The open lower end of a drone motor's rotor needs closing, so that the magnets' ends are covered and there is a place for balancing putty. Heights from the mounting face: the steel ring it joins is 26 mm inside and 28 mm outside and ends at 5.7, with the magnets, 1.8 mm thick, starting at 6.2 inside it; the stator within is 22 mm across, and the rotor is lowered over it after balancing; the fixed base reaches 12 mm from the axis and 3.5 high, and motor wires pass outward below 2.4. It spins with the rotor at 30,000 rpm, in dust and grass, and must not disturb the magnets' field; 4,000 a year.

Because the field must not be drawn off, the skirt is non-magnetic: 7075 aluminium, turned and anodised.

A spigot 25.96 mm across and 0.5 mm high enters the steel ring and stops at the magnets' ends. It centres the skirt and leaves 0.04 mm on the diameter for adhesive. A bonded joint is enough, since the skirt carries only its own weight and the putty; its hoop stress at full speed is about 2,810 x 0.01275² x 3,142² = 4.5 MPa.

The 23 mm bore clears the stator by 0.5 mm all round and covers the magnets' lower ends except for their inner 0.3 mm. The putty goes on the wall of this bore, at most 0.3 mm thick: it is then level with the magnets' inner faces and passes the stator as they do. The underside is at 3.9, which is 0.4 mm above the fixed base and at least 1.5 mm above the wires.

Outside, the skirt is flush with the ring at 28 mm, and a 1.1 mm chamfer takes off its lower corner.

The model, in build123d:

```python
"""Rotor skirt."""

from build123d import *

STATOR_Z = 6.2
BELL_D = 28
RING_BORE = 26
RING_Z = 5.7
SKIRT_Z = 3.9
SKIRT_BORE = 23
GLUE_PLAY = 0.04
SKIRT_TAPER = 1.1


def profile(corners, plane=Plane.XY):
    """A face from corners with radii."""
    with BuildSketch() as face:
        Polygon(*[c[:2] for c in corners], align=None)
        for x, y, radius in (c for c in corners if len(c) > 2 and c[2]):
            fillet(face.vertices().sort_by_distance((x, y, 0))[0], radius)
    flat = face.sketch.face()
    return plane * (flat if flat.normal_at().Z > 0 else -flat)


SKIRT_SPIGOT_R = (RING_BORE - GLUE_PLAY) / 2
SKIRT_EDGE = [(SKIRT_BORE / 2, SKIRT_Z), (BELL_D / 2 - SKIRT_TAPER, SKIRT_Z), (BELL_D / 2, SKIRT_Z + SKIRT_TAPER), (BELL_D / 2, RING_Z), (SKIRT_SPIGOT_R, RING_Z),
              (SKIRT_SPIGOT_R, STATOR_Z), (SKIRT_BORE / 2, STATOR_Z)]
corners = SKIRT_EDGE

with BuildPart() as ring:
    revolve(profile(corners, Plane.XZ), Axis.Z)

result = ring.part
```
